- Middle gear of three in a row in a robot's wrist. It bridges the distance from the motor to the bend axis.
- Neighbours, module 1.5, 20°: a 26-tooth pinion 66 mm to one side, a 52-tooth gear 85.5 mm to the other.
- Datum: the shoulder of a fixed pin, z = 0, outward positive.
- On the pin sits a 12 × 28 × 8 ball bearing, z 0 to 8. This part turns on its outer ring and must hold it both ways along the axis.
- The 52-tooth gear's teeth lie between z = −1 and 9, the pinion's between −2 and 9.
- Room: 101 mm across, floor at z = −5, open to z = 12.
- Peak torque at the 52-tooth gear 5.3 N m; this part turns at up to 1,900 rpm, in grease.
- 400 a year.

The two centre distances fix 62 teeth: 66 = 0.75 × (26 + 62), and 85.5 = 0.75 × (52 + 62). Tooth force is only 5.3 / 0.039 = 136 N, so the 10 mm face, level with the 52-tooth gear's, is ample. The bearing sees twice that force, 272 N, because both meshes push the same way.

The outer ring turns with the gear, so it needs a press fit or it would creep. The bore is ground to 27.98 mm, 0.02 under the ring.

A 1 mm lip stops the bearing on one side and a circlip on the other, in a groove of 29.4 mm. That groove starts 9 mm from the back and is 1.3 wide, so it would break out of a 10 mm gear. A hub 40 mm across and 2.5 high leaves 2.2 mm of steel behind it, and ends 0.5 mm inside the room.

Heat-treated 42CrMo4 bar is turned, ground in the bore and hobbed.

The model, in build123d:

```python
"""The idler of J5, the wrist's bend axis. Its z = 0 is the gear's inner face, 1 mm below the pin's shoulder: the brief's z = -1. Both count outward."""

import math
from dataclasses import dataclass
from build123d import *

X, Y, Z = Vector(1, 0, 0), Vector(0, 1, 0), Vector(0, 0, 1)
LEAD_IN = 0.5
BEARING_GRIP = 0.02
JOURNAL_GRIP = 0.01
GEAR_PLAY = 0.03  # a pinion or the J5 gear is ground this much over its k6 seat, and slides on without loading the shaft's bearings
KEYS = {9: (3, 1.4), 12: (4, 1.8), 14: (5, 2.3), 22: (6, 2.8), 32: (10, 3.3), 35: (6, 2.8), 60: (10, 3.3), 75: (12, 3.3)}


@dataclass(frozen=True)
class Gear:
    """Teeth from z = 0 to `face`, the hub behind them. A keyed bore is `play` wider than its seat."""
    module: float
    teeth: int
    face: float
    bore: float
    hub_d: float = 0
    hub_long: float = 0
    play: float = GEAR_PLAY

    @property
    def r(self):
        return self.module * self.teeth / 2

    @property
    def backlash(self):
        return 0.06 * self.module

    @property
    def long(self):
        return self.face + self.hub_long

    @property
    def ground_bore(self):
        return self.bore + JOURNAL_GRIP + self.play if self.bore in KEYS else self.bore - BEARING_GRIP


J5_IDLER = Gear(1.5, 62, 10, 28, 40, 2.5)
IDLER_BEARING = (12, J5_IDLER.bore, 8)
IDLER_LIP = 1
CIRCLIP_GROOVE = 29.4
CIRCLIP_SLOT = 1.3
CIRCLIP_Z = IDLER_LIP + IDLER_BEARING[2]


def rounded(corners, r=0):
    """A polygon with rounded corners; a third number in a corner is its own radius."""
    anticlockwise = sum(a[0] * b[1] - a[1] * b[0] for a, b in zip(corners, [*corners[1:], corners[0]])) > 0
    with BuildSketch() as sketch:
        Polygon(*[c[:2] for c in corners[::1 if anticlockwise else -1]], align=None)
        for u, v, *own in corners:
            if radius := own[0] if own else r:
                fillet(sketch.vertices().sort_by_distance((u, v, 0))[0], radius)
    return sketch.face()


def oblong(u0, v0, u1, v1, r=0):
    return rounded([(u0, v0), (u1, v0), (u1, v1), (u0, v1)], r)


def level(axis, at):
    """The sketch plane square to an axis: (y, z) for X, (x, z) for Y, (x, y) for Z."""
    return Plane.YZ.offset(at) if axis is X else Plane.XZ.offset(-at) if axis is Y else Plane.XY.offset(at)


def prism(axis, face, low, high, mode=Mode.ADD):
    extrude(level(axis, low) * face, high - low, dir=axis, mode=mode)


def turn(profile, plane=Plane.XY, mode=Mode.ADD):
    """Revolves corners (radius, height) about the plane's z axis."""
    revolve(plane.location * (Plane.XZ * rounded(profile)), Axis(plane.origin, plane.z_dir), mode=mode)


def sleeve(bore, outside, start, end, c=0):
    """The profile of a plain ring, with its edges broken by c."""
    a, b = bore / 2, outside / 2
    if not c:
        return [(a, start), (b, start), (b, end), (a, end)]
    return [(a + c, start), (b - c, start), (b, start + c), (b, end - c), (b - c, end), (a + c, end), (a, end - c), (a, start + c)]


def keyway(bore, start, end):
    wide, deep = KEYS[bore]
    prism(Z, oblong(0, -wide / 2, bore / 2 + deep, wide / 2), start, end, Mode.SUBTRACT)


def gear_outline(gear):
    """Involute teeth of 20 degrees, the first on +x."""
    pressure = math.radians(20)
    base, root, tip = gear.r * math.cos(pressure), gear.r - 1.25 * gear.module, gear.r + gear.module

    def flank(r, k, side):
        roll = math.acos(min(base / r, 1))
        half = (math.pi * gear.module / 2 - gear.backlash) / (2 * gear.r) + math.tan(pressure) - pressure - math.tan(roll) + roll
        angle = 2 * math.pi * k / gear.teeth + side * half
        return Vector(r * math.cos(angle), r * math.sin(angle))

    start, outline = max(base, root), []
    for k in range(gear.teeth):
        for side in (-1, 1):
            outline.append(Edge.make_three_point_arc(*[flank(r, k, side) for r in (start, (start + tip) / 2, tip)]))
            if start > root:
                outline.append(Edge.make_line(flank(root, k, side), flank(start, k, side)))
        outline += [Edge.make_line(flank(tip, k, -1), flank(tip, k, 1)), Edge.make_line(flank(root, k, 1), flank(root, k + 1, -1))]
    return Face(Wire(outline))


def gear_blank(gear, stock=0):
    """The turned profile, with `stock` in the bore for grinding. The idler's bearing lies between a lip and a circlip."""
    bore, tip, hub, long, c = gear.ground_bore / 2, gear.r + gear.module, gear.hub_d / 2, gear.long, LEAD_IN
    back = [(hub, gear.face), (hub, long)] if hub else []
    front = [(bore - stock, IDLER_LIP), (bore - 1.5, IDLER_LIP), (bore - 1.5, 0)] if gear is J5_IDLER else [(bore - stock, c + stock), (bore + c, 0)]
    return [(tip, 0), (tip, gear.face), *back, (bore + c, long), (bore - stock, long - c - stock), *front]


gear = J5_IDLER

with BuildPart() as piece:
    turn([(r + 1 if r > gear.r else r, z) for r, z in gear_blank(gear)])
    prism(Z, gear_outline(gear), -1, gear.long + 1, Mode.INTERSECT)
    if gear is J5_IDLER:
        turn(sleeve(0, CIRCLIP_GROOVE, CIRCLIP_Z, CIRCLIP_Z + CIRCLIP_SLOT), mode=Mode.SUBTRACT)
    else:
        keyway(gear.bore, 0, gear.long)

result = piece.part
```
